A glass code disc, 44 mm across and 1 thick with a 16 mm bore, has to run true on the end of a servo motor's shaft at up to 3000 rpm; this part carries it. The shaft offers a 13 mm shoulder with a 0.5 mm root radius, then a 9.98 mm seat 9.75 long, with a flat 0.5 deep over its last 8 mm. Fixed sensors face the disc 11.75 mm from the shoulder and read across a gap of 1.25 to 2.25 mm, with nothing set by hand. Fixed posts come as close as 24.4 mm to the axis, and 20,000 are needed a year.

The reading gap fixes the height. With 1.75 mm as the middle of the range and a disc 1 mm thick, the disc's seat lies 11.75 - 1.75 - 1 = 9 mm above the shoulder. Pushing the hub home then sets the gap.

It is turned from 6061 bar, with the disc's face, pilot and 10 mm bore cut in one chucking so that they run true to each other. The pilot is 15.96 mm, so the bonded disc sits at most 0.02 mm off its centre. A 0.5 mm chamfer in the bore clears the shaft's root radius.

Two M3 set screws, 120° apart and 5 mm up, hold it. One bears on the flat, so the hub can't slip round. At 22 mm in diameter the hub hides 5 mm long screws completely and keeps well clear of the posts.

The part in CadQuery (millimetres):

```python
"""Disc hub."""

import cadquery as cq

LEAD = 0.5  # lead-in chamfers
SLIP = 0.04
SMALL_THREAD = 3
HUB_SEAT = 10
HUB_D = 22
HUB_L = 9
HUB_PILOT = 16
HUB_SCREW, HUB_SCREW_ANGLES = 5, (90, 210)  # the first bears on the shaft's flat
DISC_T = 1

HUB_PILOT_L = DISC_T + 0.5

top, pilot, edge = HUB_L + HUB_PILOT_L, (HUB_PILOT - SLIP) / 2, 0.3
hub = (
    cq.Workplane("XZ")
    .polyline([(HUB_SEAT / 2 + LEAD, 0), (HUB_D / 2 - edge, 0), (HUB_D / 2, edge), (HUB_D / 2, HUB_L),
               (pilot, HUB_L), (pilot, top - edge), (HUB_PILOT / 2 - edge, top), (HUB_SEAT / 2, top), (HUB_SEAT / 2, LEAD)])
    .close()
    .revolve(360, (0, 0, 0), (0, 1, 0))
)
screw = cq.Workplane("YZ", origin=(0, 0, HUB_SCREW)).circle(SMALL_THREAD / 2).extrude(HUB_D)
for a in HUB_SCREW_ANGLES:
    hub = hub.cut(screw.rotate((0, 0, 0), (0, 0, 1), a))

result = hub
```
